Please design the block that holds one side of a drone's flight camera and keeps motor vibration, up to about 630 Hz, out of the picture. Each craft has one on the left and one on the right: 4,000 a year.

The block stands on a flat tine, 6.5 mm wide, whose inner edge is 12 mm from the craft's centre line. The tine is 3.5 mm thick and has two M2 holes, 14.5 mm from the centre line and 12.2 mm apart along the craft. Halfway between them, 3.2 mm above the tine, lies the camera's tilt axis. The camera is 20 to 21 mm wide, weighs 10 g and has an M2 thread in each side. Crews set its tilt by hand. A screw head begins 12.6 mm ahead of the axis.

Soft TPU lies between camera and frame, and at 4,000 a year it is moulded. A solid block of 7.8 x 18 mm, though, is too stiff to keep the vibration out. At a shear modulus of 6 MPa, about 85 Shore A, its foot (87 mm² on the tine, 3.2 mm high) gives 163 N/mm and its cheek (90 mm², 3 mm thick) 180 N/mm, in series 86 N/mm a block and some 170 N/mm the pair. With 10 g that resonates near 660 Hz, and a softer TPU only brings the resonance down among the motors' speeds. So the body that holds the camera hangs clear of the tine, joined to each of two small feet by one thin web. A web is 0.6 mm thick, 1.3 mm high and 3.3 mm long: at a Young's modulus of 18 MPa, three times the shear modulus, it gives 18 x 0.78 / 3.3 = 4.3 N/mm along its length and little across. As the webs slant at 45°, the pair's four give half their sum, some 9 N/mm with their bending, both fore and aft and sideways; up and down it is about 2 N/mm, and the camera sags 0.06 mm. With 10 g the pair resonates at 150 Hz or lower and weakens all that lies above some 210 Hz. Slower running, as at idle, still gets through, but unbalance then pulls at most a ninth as hard as at 630 Hz. The webs lie level with the tilt axis and beyond the frame screws, so that the camera hardly nods. In a knock downward, sideways or fore and aft the body stops on the tine or the feet after some 0.6 mm; upward it has no stop, and the webs alone hold the camera. The block is the same front to back, so one shape turned round serves both sides.

It measures 9.4 x 23.6 x 6.6 mm and ends 0.8 mm short of the screw head ahead of it. Slots in the two feet give 1.8 mm of sideways travel on the frame screws. At the tilt axis the two blocks then close on anything from 18.0 to 21.6 mm, so both camera widths fit. Small ticks mark the ends of the travel, and the feet end 0.6 mm below the top, where the screw heads lie clear of the body.

The camera's screw passes through a 3 mm cheek, which it squeezes against the camera to hold the tilt. Its slot lets the camera move 1.4 mm fore and aft; a longer one would cut into the room round the feet. Behind the cheek the slot widens to 4 mm for the head. Outside faces have 2° of draft, the slots, the feet and the windows round them 0.6°.

CAD program (FreeCAD, mm):

```python
"""Camera block. The origin lies on the tine, midway between the two feet; -X faces the camera, Y runs along the craft."""

import math

import FreeCAD as App
import Part
from FreeCAD import Vector

M2_CLEAR = 2.2
BLOCK_W = 9.4
BLOCK_L = 23.6
BLOCK_H = 6.6
BLOCK_R = 2
BLOCK_SCREW_Y, BLOCK_TRAVEL, BLOCK_RECESS, BLOCK_FOOT_W = 6.1, 1.8, 0.6, 3.8  # the feet end below the top by the recess
BLOCK_GAP, WINDOW_Y, WINDOW_W, WINDOW_L = 0.6, 6.95, 6.8, 6.7  # keep the body clear of the tine, the feet and the screws' heads
WEB_X, WEB_Y, WEB_L, WEB_T, WEB_H = 0.65, 9.15, 4.7, 0.6, 1.3  # 3.3 mm of each web's length lies free; its section sets the stiffness
BLOCK_ROUND, TICK_Y, TICK_L, TICK_W, TICK_DEEP = 0.5, 3, 1.2, 0.5, 0.2  # ticks at both ends of the slots' travel
CAMERA_Z, CAMERA_SLOT_L, CAMERA_HEAD_W, CAMERA_CHEEK = 3.2, 3.6, 4, 3
SOFT_DRAFT = 2
SEAT_DRAFT = 0.6


def rounded_wire(width, length, radius, z):
    """Rectangle with round corners, centred on the Z axis."""
    x, y = width / 2, length / 2
    a, b = x - radius, y - radius
    d = radius * math.sqrt(0.5)
    edges = [
        Part.LineSegment(Vector(-a, -y, z), Vector(a, -y, z)),
        Part.Arc(Vector(a, -y, z), Vector(a + d, -b - d, z), Vector(x, -b, z)),
        Part.LineSegment(Vector(x, -b, z), Vector(x, b, z)),
        Part.Arc(Vector(x, b, z), Vector(a + d, b + d, z), Vector(a, y, z)),
        Part.LineSegment(Vector(a, y, z), Vector(-a, y, z)),
        Part.Arc(Vector(-a, y, z), Vector(-a - d, b + d, z), Vector(-x, b, z)),
        Part.LineSegment(Vector(-x, b, z), Vector(-x, -b, z)),
        Part.Arc(Vector(-x, -b, z), Vector(-a - d, -b - d, z), Vector(-a, -y, z)),
    ]
    return Part.Wire([edge.toShape() for edge in edges])


def slot_wire(travel, width, z):
    """Slot along X, centred on the Z axis; travel is the distance between the arcs' centres."""
    c, r = travel / 2, width / 2
    edges = [
        Part.LineSegment(Vector(-c, -r, z), Vector(c, -r, z)),
        Part.Arc(Vector(c, -r, z), Vector(c + r, 0, z), Vector(c, r, z)),
        Part.LineSegment(Vector(c, r, z), Vector(-c, r, z)),
        Part.Arc(Vector(-c, r, z), Vector(-c - r, 0, z), Vector(-c, -r, z)),
    ]
    return Part.Wire([edge.toShape() for edge in edges])


def rounded_prism(width, length, radius, height, draft):
    """Rounded rectangle raised from z = 0; a positive draft narrows it upwards."""
    inset = height * math.tan(math.radians(draft))
    bottom = rounded_wire(width, length, radius, 0)
    top = rounded_wire(width - 2 * inset, length - 2 * inset, radius - inset, height)
    return Part.makeLoft([bottom, top], True, True)


def slot_prism(travel, width, height, draft):
    """Slot raised from z = 0; a positive draft narrows it upwards."""
    inset = height * math.tan(math.radians(draft))
    return Part.makeLoft([slot_wire(travel, width, 0), slot_wire(travel, width - 2 * inset, height)], True, True)


def camera_slot(reach=BLOCK_W):
    """Room for the camera's M2 side screw and its head."""
    parts = []
    for x, width, length in ((-BLOCK_W / 2, M2_CLEAR, CAMERA_CHEEK), (CAMERA_CHEEK - BLOCK_W / 2, CAMERA_HEAD_W, reach)):
        part = slot_prism(CAMERA_SLOT_L - M2_CLEAR, width, length, -SEAT_DRAFT)
        part.rotate(Vector(0, 0, 0), Vector(1, 1, 1), 120)  # slot along Y, depth along X
        part.translate(Vector(x, 0, CAMERA_Z))
        parts.append(part)
    return parts[0].fuse(parts[1])


block = rounded_prism(BLOCK_W, BLOCK_L, BLOCK_R, BLOCK_H - BLOCK_GAP, SOFT_DRAFT)
block.translate(Vector(0, 0, BLOCK_GAP))
block = block.makeFillet(BLOCK_ROUND, [e for e in block.Edges if e.CenterOfMass.z > BLOCK_H - 0.001])

# windows round the feet
window = rounded_prism(WINDOW_W, WINDOW_L, 1, BLOCK_H, -SEAT_DRAFT)
block = block.cut([window.translated(Vector(0, end * WINDOW_Y, 0)) for end in (1, -1)])

# feet, which the frame screws hold
foot = slot_prism(BLOCK_TRAVEL, BLOCK_FOOT_W, BLOCK_H - BLOCK_RECESS, SEAT_DRAFT)
added = [foot.translated(Vector(0, end * BLOCK_SCREW_Y, 0)) for end in (1, -1)]

for end in (1, -1):  # slanted webs, the only way from the feet to the body
    web = Part.makeBox(WEB_L, WEB_T, WEB_H, Vector(-WEB_L / 2, -WEB_T / 2, -WEB_H / 2))
    web.rotate(Vector(0, 0, 0), Vector(0, 0, 1), end * 45)
    web.translate(Vector(WEB_X, end * WEB_Y, CAMERA_Z))
    added.append(web)
block = block.multiFuse(added).removeSplitter()

hole = slot_prism(BLOCK_TRAVEL, M2_CLEAR, BLOCK_H, -SEAT_DRAFT)
block = block.cut([hole.translated(Vector(0, end * BLOCK_SCREW_Y, 0)) for end in (1, -1)])

ticks = []
for x in (-BLOCK_TRAVEL / 2, BLOCK_TRAVEL / 2):
    for y in (-TICK_Y, TICK_Y):
        corner = Vector(x - TICK_W / 2, y - TICK_L / 2, BLOCK_H - TICK_DEEP)
        ticks.append(Part.makeBox(TICK_W, TICK_L, TICK_DEEP, corner))
block = block.cut(ticks)
block = block.cut(camera_slot())

result = block.removeSplitter()
Part.show(result)
```
